This is the lower floor of a small walking robot's body, 3,000 a year, used indoors; it carries two hip servos and four M3 pillars to the deck above, and pupils should see past it. From its centre, x sideways and y to the rear, the servo cases (22.8 mm fore and aft, 12.2 mm across) have their middles at (±26.5, 0), shafts down, ears resting on top with M2 screws 28 mm apart fore and aft, and the pillars stand at (±26.8, ±29.7). Each servo can stall at 0.18 N m about its vertical shaft and tilt sideways with 0.1 N m, a leg with 1.65 mm screw heads turns 8 mm below the ears' seat, and battery cells of 18.4 x 68.5 mm, lying fore and aft, must drop out through the middle one at a time, past the leg leads.

Everything here is an outline or a hole, so I cut it by laser from 3 mm clear acrylic. That thickness leaves 5 mm above the turning leg, or 3.35 mm over its screw heads.

The middle is a 36 x 75 mm opening. A cell has 6.5 mm to spare in length, and there is width beside it for the leads. What remains is a ring, 83.5 x 88 mm outside, with about 2.8 mm of acrylic beyond each pillar hole.

Each servo gets a 23.2 x 12.5 mm window and two 2.2 mm holes. At stall the ear screws push with 0.18 / 0.028 = 6.4 N each, and the tilt pulls on each with 0.1 / (2 x 0.0061) = 8 N, which is little. The narrowest places are the webs between each ear hole and the end of its window, 14 - 1.1 - 11.6 = 1.3 mm; at stall the screws push along the window's end, not towards it, so these webs carry little. Next comes the 2.25 mm strip between window and opening; the 9 mm strip on the outer side is far stiffer and takes most of the load.

The model, in CadQuery:

```python
"""Lower deck."""

import math
import cadquery as cq

T = 3
M3_HOLE = 3.2
M2_HOLE = 2.2
EAR_PITCH = 28
WINDOW_L, WINDOW_W = 23.2, 12.5
HIP_X = 26.5
LEFT, RIGHT = 1, -1
SIDES = (LEFT, RIGHT)
LOWER_DECK_W, LOWER_DECK_L, LOWER_DECK_FLAT = 83.5, 88, 34
OPENING_W, OPENING_L, OPENING_R = 36, 75, 5
PILLAR_CIRCLE, PILLAR_ANGLE = 80, 48
PILLARS = [(i * PILLAR_CIRCLE / 2 * math.cos(math.radians(PILLAR_ANGLE)), j * PILLAR_CIRCLE / 2 * math.sin(math.radians(PILLAR_ANGLE)))
           for j in (-1, 1) for i in SIDES]


def servo_window(deck, x):
    """Window and ear holes for an MG90S, about the middle of its case."""
    top = deck.faces(">Z").workplane(origin=(x, 0, 0))
    deck = top.rect(WINDOW_W, WINDOW_L).cutThruAll()
    top = deck.faces(">Z").workplane(origin=(x, 0, 0))
    return top.pushPoints([(0, -EAR_PITCH / 2), (0, EAR_PITCH / 2)]).hole(M2_HOLE)


x, y = LOWER_DECK_W / 2, LOWER_DECK_FLAT / 2
part = (
    cq.Workplane("XY", origin=(0, 0, -T / 2))
    .moveTo(x, -y)
    .lineTo(x, y)
    .threePointArc((0, LOWER_DECK_L / 2), (-x, y))
    .lineTo(-x, -y)
    .threePointArc((0, -LOWER_DECK_L / 2), (x, -y))
    .close()
    .extrude(T)
)

opening = cq.Workplane("XY").box(OPENING_W, OPENING_L, T).edges("|Z").fillet(OPENING_R)
part = part.cut(opening)

for s in SIDES:
    part = servo_window(part, s * HIP_X)

part = part.faces(">Z").workplane(origin=(0, 0, 0)).pushPoints(PILLARS).hole(M3_HOLE)

result = part
```
